This is the middle layer of a servo's case, 15.5 mm high between two nylon covers, and it must carry away the heat of a motor that makes about 1 W steadily and 19 W for moments at stall. From the centre of its lower face, the motor, 17 mm across, stands upright at x -9.5 from z 1.5 and passes out of the top; four 1.7 mm screws pass at x ±17.5, y ±7.5; each cover has a lip 1 mm high whose outside measures 38.3 × 18.2 mm; and a board of 28.4 × 16.2 mm is pressed up from below until its top is at z 1.1. A lead grommet with a neck 6.2 mm wide, 3.3 mm high before it is squeezed to 3 mm, and 1.25 mm long sits in the +x end at the lower face, loose wires need room beside the motor, and the whole passes a 41 × 20.5 mm frame opening. Yearly need: 30,000.

Heat decides the material: aluminium 6063-T6 spreads the motor's warmth over the whole case. Motor seat, wire bay and screw channels all run straight through, so the part is an extrusion, sawn and milled at both ends, then anodised.

The outside is 40.3 × 20.2 mm. The motor's seat is extruded 0.25 mm a side under the motor's size and bored to 17.06 mm, close enough to pass heat and still let the motor slide in. A 1.2 mm wall parts it from the bay.

Rebates 1.1 mm deep at both ends take the lips. The lower one also exposes the ends of the motor seat and of two ribs at x 13, and the board seats on these. A notch in the end wall takes the grommet.

Six grooves a side, cut 0.3 mm deep along the case, add about 280 mm² of surface, a small help. They lie between the rebates, where the rim is only 0.85 mm thick.

The part in CadQuery (millimetres):

```python
"""Middle case. Its lower face, z 0 in the brief, lies at z 2.2 here; x and y are the same."""

import cadquery as cq

CASE_L = 40.3
CASE_W = 20.2
CORNER_R = 1.3
MIDDLE_Z = 2.2
DECK_Z = 17.7
SEAM_CHAMFER = 0.15
REBATE_INSET, REBATE_R, REBATE_DEPTH = 0.85, 1.7, 1.1  # both ends of the middle case
SCREW_X, SCREW_Y = 17.5, 7.5
OUTPUT_X = 10.3
OUTPUT_SPAN, PIN_SPAN = 10.8, 9  # centre distances
CENTRE_X = OUTPUT_X - OUTPUT_SPAN
END_X = CENTRE_X - PIN_SPAN  # axis of the motor and its seat
GROOVES, GROOVE_W, GROOVE_DEPTH, GROOVE_PITCH, GROOVE_Z = 6, 1.4, 0.3, 2.3, 4.3
CHANNEL_R, SEAT_WALL, SEAT_STOCK, PROFILE_R = 1.4, 1.2, 0.25, 0.4
BOARD_RIB_X, BOARD_RIB_T, BOARD_RIB_Y = 13, 1.2, 7.2  # the board lies against the ends of two ribs and of the motor seat
MOTOR_D = 17
MOTOR_PLAY = 0.06
NOTCH_W, NOTCH_H = 6.2, 3
END_WALL_X = SCREW_X + CHANNEL_R  # inside of the middle case
HEIGHT = DECK_Z - MIDDLE_Z


def level(z, x=0.0, y=0.0):
    return cq.Workplane("XY", origin=(x, y, z))


def case_outline(z, height, inset=0.0, radius=CORNER_R):
    return (
        level(z)
        .rect(CASE_L - 2 * inset, CASE_W - 2 * inset)
        .extrude(height)
        .edges("|Z")
        .fillet(radius)
    )


def motor_disc(d):
    return level(MIDDLE_Z, END_X).circle(d / 2).extrude(HEIGHT)


def electronics_bay():
    """The bay for the electronics, with two ribs."""
    bay = (
        level(MIDDLE_Z, (END_WALL_X + END_X) / 2)
        .rect(END_WALL_X - END_X, 2 * (SCREW_Y + CHANNEL_R))
        .extrude(HEIGHT)
        .edges("|Z and >X")
        .fillet(CHANNEL_R)
        .cut(motor_disc(MOTOR_D + 2 * SEAT_WALL))
        .edges("|Z")
        .edges("<X")
        .fillet(CHANNEL_R / 2)
    )
    for side in (-1, 1):
        rib = (
            level(MIDDLE_Z, BOARD_RIB_X, side * CASE_W / 2)
            .rect(BOARD_RIB_T, CASE_W - 2 * BOARD_RIB_Y)
            .extrude(HEIGHT)
            .edges("|Z")
            .fillet(PROFILE_R)
        )
        bay = bay.cut(rib)
    return (
        bay.edges("|Z")
        .filter(
            lambda e: abs(e.Center().x - BOARD_RIB_X) < BOARD_RIB_T
            and abs(e.Center().y) > SCREW_Y + CHANNEL_R / 2
        )
        .fillet(PROFILE_R)
    )


def motor_seat(seat_d):
    """The motor seat, open to a screw channel at the end."""
    return (
        level(MIDDLE_Z, -SCREW_X)
        .slot2D(2 * SCREW_Y + 2 * CHANNEL_R, 2 * CHANNEL_R, 90)
        .extrude(HEIGHT)
        .union(motor_disc(seat_d))
        .edges("|Z")
        .filter(
            lambda e: abs(e.Center().x + SCREW_X - CHANNEL_R) < 0.01
            and abs(e.Center().y) < SCREW_Y - 0.01
        )
        .fillet(PROFILE_R)
    )


case = (
    case_outline(MIDDLE_Z, HEIGHT)
    .faces("|Z")
    .edges()
    .chamfer(SEAM_CHAMFER)
    .cut(electronics_bay())
    .cut(motor_seat(MOTOR_D - 2 * SEAT_STOCK))
    .cut(motor_disc(MOTOR_D + MOTOR_PLAY))
)

# rebates for the lips, the lower one also the board's seat, and the grommet's notch
for z in (MIDDLE_Z, DECK_Z - REBATE_DEPTH):
    case = case.cut(case_outline(z, REBATE_DEPTH, REBATE_INSET, REBATE_R))
case = case.cut(
    level(MIDDLE_Z, END_WALL_X).box(NOTCH_W, NOTCH_W, NOTCH_H, centered=(True, True, False))
)

# cooling grooves along both sides
grooves = (
    cq.Workplane("XY")
    .pushPoints(
        [(0, side * CASE_W / 2, GROOVE_Z + k * GROOVE_PITCH) for side in (-1, 1) for k in range(GROOVES)]
    )
    .box(CASE_L, 2 * GROOVE_DEPTH, GROOVE_W)
)
case = case.cut(grooves)

result = case
```
